The rear half of a robot's tower needs a smooth shell that customers may touch and a technician can remove. The datum is the tower's foot, in the middle of its plan. The tower is 270 mm wide, its back is 155 mm behind the datum, its upright edges have a 40 mm radius, and it is 1,394 mm tall. The front shell ends 75.5 mm behind the datum. Slotted aluminium rails run along both sides, outer faces 265 mm apart, at 31.5 mm up and every 270 mm above. The back carries 80 mm fans at 164 and 1,244 mm, a lamp with a 22 mm neck at 1,339 mm, and a row of push buttons 132 mm wide and 40 mm high at 294 mm, mounted on the frame. Temperature may differ by 28 K from assembly. Expect 100 a year.

A forming tool 1.4 m tall would be shared by only 100 shells a year, so I cut flat 2.5 mm ABS and bend the two corners hot over a form. Everything else is an opening cut with a router, because a laser melts the edges of ABS and gives off hydrogen cyanide.

ABS grows about 67 µm per metre and kelvin more than the aluminium rails, or 0.5 mm between two levels at 28 K. If the shell were clamped, it would buckle. It stands on its foot and floats on 9 mm sleeves. The lowest holes are round, 9.5 mm, and from there each level's slot is 1 mm longer than the one below, which allows 0.5 mm more either way.

The fans get 76 mm bores with four holes each, and the lamp a 22.3 mm hole. The buttons stand in a round-ended opening of 160 × 62 mm without touching the shell, so a blow on them does not load it. The edge starts at 76.5 mm and leaves a 1 mm seam.

CAD program (CadQuery, mm):

```python
"""Rear skin."""

import cadquery as cq

SIDES = (1, -1)
CORNERS = [(sx, sy) for sx in SIDES for sy in SIDES]
CLEAR = {3: 3.4, 4: 4.5, 5: 5.5, 6: 6.6, 8: 9}
DECK_TOP = 400
HEIGHT, TOWER_W, TOWER_L, TOWER_R, SKIN_T, SEAM_Y, SEAM_GAP = 1800, 270, 310, 40, 2.5, 76, 1
COLLAR_FLOOR = 6
TOWER_Z = DECK_TOP + COLLAR_FLOOR
PROFILE = 20
LEVEL_PITCH = 270
LEVELS = [HEIGHT - SKIN_T - PROFILE / 2 - LEVEL_PITCH * k for k in reversed(range(6))]
SKIN_SCREW_Y = SEAM_Y + 11
SLEEVE_HOLE = 9.5
SLOT_GAIN = 1
LAMP_Z = 1745
FAN_Z = (570, 1650)
FAN_SCREWS = 71.5
FAN_BORE = 76
STOP_Z = 700
STOP_HOLE = 22.3
STOP_OPENING = (160, 62)


def grid(centre, across, along):
    """The four corners of a rectangle."""
    return [(centre[0] + sx * across / 2, centre[1] + sy * along / 2) for sx, sy in CORNERS]


def rounded(inset):
    """The tower's rear end as a solid block, its walls moved in by inset."""
    seam = SEAM_Y + SEAM_GAP / 2
    return (
        cq.Workplane("XY", origin=(0, seam, 0))
        .box(TOWER_W - 2 * inset, TOWER_L / 2 - inset - seam, HEIGHT - TOWER_Z, centered=(True, False, False))
        .edges("|Z and >Y")
        .fillet(TOWER_R - inset)
    )


def skin():
    """The rear half of the tower's shell, from the seam round the end."""
    shell = rounded(0).cut(rounded(SKIN_T))
    side = cq.Workplane("YZ", origin=(0, 0, -TOWER_Z))
    shell = shell.cut(side.moveTo(SKIN_SCREW_Y, LEVELS[0]).circle(SLEEVE_HOLE / 2).extrude(TOWER_W, both=True))
    for k, z in enumerate(LEVELS[1:], 1):
        slot = (
            cq.Workplane("YZ", origin=(0, SKIN_SCREW_Y, z - TOWER_Z))
            .slot2D(k * SLOT_GAIN + SLEEVE_HOLE, SLEEVE_HOLE, 90)
            .extrude(TOWER_W, both=True)
        )
        shell = shell.cut(slot)
    return shell


def make_rear_skin():
    back = cq.Workplane(cq.Plane(origin=(0, TOWER_L / 2, -TOWER_Z), xDir=(-1, 0, 0), normal=(0, 1, 0)))
    return (
        skin()
        .copyWorkplane(back)
        .pushPoints([(0, z) for z in FAN_Z])
        .hole(FAN_BORE, 5)
        .copyWorkplane(back)
        .pushPoints([p for z in FAN_Z for p in grid((0, z), FAN_SCREWS, FAN_SCREWS)])
        .hole(CLEAR[4], 5)
        .copyWorkplane(back)
        .pushPoints([(0, LAMP_Z)])
        .hole(STOP_HOLE, 5)
        .copyWorkplane(back)
        .pushPoints([(0, STOP_Z)])
        .slot2D(*STOP_OPENING)
        .cutBlind(-SKIN_T)
    )


result = make_rear_skin()
```
